This disc turns against a hard, polished face and connects six ports in pairs, at up to 500 bar. Angles run anticlockwise from the right, seen from the front.
- Ports: 0.75 mm holes on a 5 mm circle, every 60° from 0°, in a land 7.5 mm across. Press load 2,750 N.
- First position joins 0-60, 120-180 and 240-300°; the second is 60° anticlockwise.
- The pump, at 180°, runs on during the turn and must always reach the port at 120° or 240°, but never the outlet at 0°.
- The outlet's mouth in the land has tails 13° long, 1 mm wide and 0.4 mm deep on both sides, to keep it open during the turn.
- Driven from behind by three 2.5 mm pins, 2 mm high, at 90, 200 and 330° on an 11.5 mm circle. Their seat is 2.5 mm behind the land.
- Turns in a 16.8 mm bore; a sleeve of 15.9 mm bore stands 0.2 mm forward of the seat.
- Changed yearly by hand; water, buffers, solvents, 4 to 60 °C; 500 a year, plus spares.

PEEK resists the liquids and yields just enough to seal on a hard face. The disc is turned from rod, drilled, grooved with a 1 mm ball cutter, deburred and lapped on both faces to 2.5 mm.

Three grooves 0.75 mm deep end on their ports. On its own, the pump's groove would leave one port at 20° of turn and reach the next at 40°. Tails 13° long and 0.4 mm deep at both ends make the two overlap from 27 to 33°. Every web stays at least 1 mm wide, more than a port hole, so no plain hole can bridge two grooves. Only the outlet's tailed mouth does, from 24 to 36°, and it joins the two grooves that the pump doesn't feed, so the flow has a way out in mid-turn.

The pin holes go right through and have 0.1 mm of play. They stay 0.7 mm outside the land's rim, so they don't soften the seal under it, and their uneven spacing lets the disc on one way only.

The disc is 16 mm across. A 0.5 mm rear chamfer clears the sleeve and gives a screwdriver a place to lift. Dry contact pressure is about 85 MPa, high at 60 °C, so life must be tested.

The part in OpenSCAD (millimetres):

```openscad
// Rotor seal.

$fn = 96;

eps = 0.01;

EDGE = 0.3;  // broken edges
PORTS = 6;
PORT_CIRCLE = 5;  // where the bores end on the land
STROKE = 360 / PORTS;
// the rear chamfer clears the sleeve and takes a screwdriver
ROTOR_D = 16;
ROTOR_T = 2.5;
ROTOR_CHAMFER = 0.5;
GROOVE_W = 1;
GROOVE_DEPTH = 0.75;
GROOVE_ANGLES = [30, 150, 270];  // joining the ports at 0-60, 120-180 and 240-300°
PIN_D = 2.5;
PIN_PLAY = 0.1;
// well clear of the land's rim, and uneven, so the seal fits one way round
PIN_CIRCLE = 11.5;
PIN_ANGLES = [90, 200, 330];
TAIL_ARC = 13;
TAIL_DEPTH = 0.4;
PUMP_GROOVE = GROOVE_ANGLES[1];

// The outline of the ball cutter, with the ball's centre at the origin.
module cutter_profile() {
    hull() {
        circle(d = GROOVE_W);
        translate([0, GROOVE_W]) circle(d = GROOVE_W);
    }
}

module cutter() {
    rotate_extrude()
        intersection() {
            cutter_profile();
            translate([0, -GROOVE_W]) square([GROOVE_W, 3 * GROOVE_W]);
        }
}

// What a ball cutter takes out of the face at z = 0, along an arc of the port circle.
module groove(middle, arc, depth) {
    translate([0, 0, GROOVE_W / 2 - depth])
        rotate([0, 0, middle - arc / 2]) {
            rotate_extrude(angle = arc)
                translate([PORT_CIRCLE / 2, 0]) cutter_profile();
            for (a = [0, arc])
                rotate([0, 0, a]) translate([PORT_CIRCLE / 2, 0, 0]) cutter();
        }
}

module blank() {
    rotate_extrude()
        polygon([
            [0, -ROTOR_T],
            [ROTOR_D / 2 - ROTOR_CHAMFER, -ROTOR_T],
            [ROTOR_D / 2, -ROTOR_T + ROTOR_CHAMFER],
            [ROTOR_D / 2, -EDGE],
            [ROTOR_D / 2 - EDGE, 0],
            [0, 0]
        ]);
}

difference() {
    blank();
    for (a = GROOVE_ANGLES)
        groove(a, STROKE, GROOVE_DEPTH);
    groove(PUMP_GROOVE, STROKE + 2 * TAIL_ARC, TAIL_DEPTH);
    for (a = PIN_ANGLES)
        rotate([0, 0, a])
            translate([PIN_CIRCLE / 2, 0, -ROTOR_T - eps])
                cylinder(d = PIN_D + PIN_PLAY, h = ROTOR_T + 2 * eps);
}
```
